A small blower's 230 V connections need a housing on top of the blower. Please design its lower part; a colleague draws the lid to whatever rim you choose.

It stands on a steel disc, 134 mm across, with four M4 threads at 54 x 58 mm about the centre. In the middle, the motor's lead comes up, and four screw heads of 7.6 mm sit on a 44 mm circle. Three more heads on a 122 mm circle must stay reachable. Seen from above, they stand at 77°, 197° and 317°, counted anticlockwise from one end of the 54 mm direction; the cable comes from the other end, at 180°.

Inside go a terminal strip, 13 x 30 x 14 mm high, and a capacitor, 20 x 38 x 30 mm high. Each has a foot held by one of the M4 screws. An 8 mm cable enters from one side through an M16 gland with a 19 mm lock nut. The lid takes two 3.5 x 13 mm tapping screws.

It sees vibration, warmth and some spray. 400 a year.

Live parts call for an insulating, flame-retardant housing, so I mould it in PA6-GF30 V0. Walls are 2.5 mm with 1° of draft. The mould opens straight, without slides, because the gland's 16.2 mm hole is drilled afterwards.

The plan is 80 x 84 mm at the floor, which fits inside the outer screw heads. A 56 mm hole in the floor clears the four inner heads and lets the lead through.

The rim slopes from 37 mm high at the gland's wall to 17 mm opposite. The gland sits 20 mm up and its nut reaches 31 mm, so that wall must be tall. From there the rim falls, so that a hand can reach the terminals from the low end. The capacitor stands up into the lid.

The gland sits 18 mm off the middle of its wall, on the side away from the outer head at 197°. That head lies 58 mm out and 18 mm to the other side. A gland there would be straight above it, with its hexagon only about 9 mm above the disc, so no key would get in. Where it is now, the hexagon passes the head by about 21 mm, and all three outer heads can be reached from above.

Two posts joined to the end walls take the lid screws in 11 mm pilots. They are hollowed from below to avoid sink marks. A lip around the rim, 3 mm high and reaching 3.5 mm beyond the floor's plan, stiffens it and gives the lid a seat.

The part in FreeCAD (millimetres):

```python
"""Junction box."""

import math
import FreeCAD as App
import Part
from FreeCAD import Vector

clearances = {3: 3.4, 4: 4.5, 5: 5.5, 6: 6.6, 8: 9}
jbox_l = 80
jbox_w = 84
jbox_h = 51
jbox_r = 12
jbox_wall = 2.5
jbox_draft = 1
seam_high, seam_low, seam_run, lip_out, lip_h = 37, 17, 48, 3.5, 3
jbox_post = 34
jbox_post_d = 8
jbox_pilot = 2.8
jbox_screws, jbox_opening, jbox_gland = (54, 58), 56, (18, 20)  # at -18 the gland would hide the disc's screw head at 197 degrees


def tan(angle):
    return math.tan(math.radians(angle))


def corners(size):
    return [(i * size[0] / 2, j * size[1] / 2) for i, j in ((1, 1), (-1, 1), (-1, -1), (1, -1))]


def outline(arcs):
    """A closed wire of arcs, joined in turn by straight lines."""
    edges = []
    for arc, following in zip(arcs, arcs[1:] + arcs[:1]):
        start = arc.valueAt(arc.LastParameter)
        end = following.valueAt(following.FirstParameter)
        edges += [arc, Part.makeLine(start, end)]
    return Part.Wire(edges)


def rounded(length, width, r, z=0):
    centres = corners((length - 2 * r, width - 2 * r))
    return outline([Part.makeCircle(r, Vector(x, y, z), Vector(0, 0, 1), 90 * n, 90 * n + 90)
                    for n, (x, y) in enumerate(centres)])


def slot(x, run, r, z):
    """A slot along X, centred on x, with its end centres run apart."""
    return outline([Part.makeCircle(r, Vector(x + run / 2, 0, z), Vector(0, 0, 1), -90, 90),
                    Part.makeCircle(r, Vector(x - run / 2, 0, z), Vector(0, 0, 1), 90, 270)])


def seam_band(low, high, reach=100):
    """All that lies between two heights measured from the junction box's sloping seam."""
    seam = [(-reach, seam_high), (-seam_run / 2, seam_high), (seam_run / 2, seam_low), (reach, seam_low)]
    points = [Vector(x, -reach, z + low) for x, z in seam]
    points += [Vector(x, -reach, z + high) for x, z in reversed(seam)]
    return Part.Face(Part.makePolygon(points + points[:1])).extrude(Vector(0, 2 * reach, 0))


def jbox_taper(start, end, inset=0):
    """A rounded cup of the junction box's plan, which widens from start toward end."""
    grow = lambda z: abs(z - start) * tan(jbox_draft) - inset
    return Part.makeLoft([rounded(jbox_l + 2 * grow(z), jbox_w + 2 * grow(z), jbox_r + grow(z), z)
                          for z in (start, end)], True, True)


def fillet_bottom(shape, z, r):
    return shape.makeFillet(r, [e for e in shape.Edges if abs(e.CenterOfMass.z - z) < 1e-3])


def jbox_lip(low, high):
    plan = Part.Face(rounded(jbox_l + 2 * lip_out, jbox_w + 2 * lip_out, jbox_r + lip_out))
    return plan.extrude(Vector(0, 0, jbox_h)).common(seam_band(low, high))


jbox_posts = [(-jbox_post, seam_high), (jbox_post, seam_low)]


def jbox_inside():
    """What the core forms in the junction box: its room, the floor's holes and the pilots in the two posts."""
    room = fillet_bottom(jbox_taper(jbox_wall, jbox_h, jbox_wall), jbox_wall, 1.5)
    holes = []
    for x, top in jbox_posts:
        post = Part.makeLoft([slot(x + math.copysign(5, x), 10, jbox_post_d / 2 + (top - z) * tan(jbox_draft), z)
                              for z in (0, top)], True, True)
        room = room.cut(post)
        holes.append(Part.makeCone(jbox_pilot / 2 - 0.1, jbox_pilot / 2, 11, Vector(x, 0, top - 11)))
    holes.append(Part.makeCylinder(jbox_opening / 2, jbox_wall))
    for x, y in corners(jbox_screws):
        holes.append(Part.makeCylinder(clearances[4] / 2, jbox_wall, Vector(x, y, 0)))
    return room.multiFuse(holes).removeSplitter()


def jbox_outside():
    body = fillet_bottom(jbox_taper(0, jbox_h), 0, 3)
    body = body.common(seam_band(-100, 0))
    body = body.fuse(jbox_lip(-lip_h, 0)).removeSplitter()
    for x, top in jbox_posts:
        body = body.cut(Part.makeCone(2.4, 2, top - 13.5, Vector(x, 0, 0)))
    return body


# the gland's hole stands square to the drafted wall
gland_origin = Vector(-jbox_l / 2 - jbox_gland[1] * tan(jbox_draft), *jbox_gland)
gland_axis = Vector(-1, 0, -tan(jbox_draft)).normalize()
gland_depth = jbox_wall + 1
gland_hole = Part.makeCylinder(8.1, 2 * gland_depth, gland_origin - gland_axis * gland_depth, gland_axis)

result = jbox_outside().cut(jbox_inside()).cut(gland_hole).removeSplitter()
Part.show(result)
```
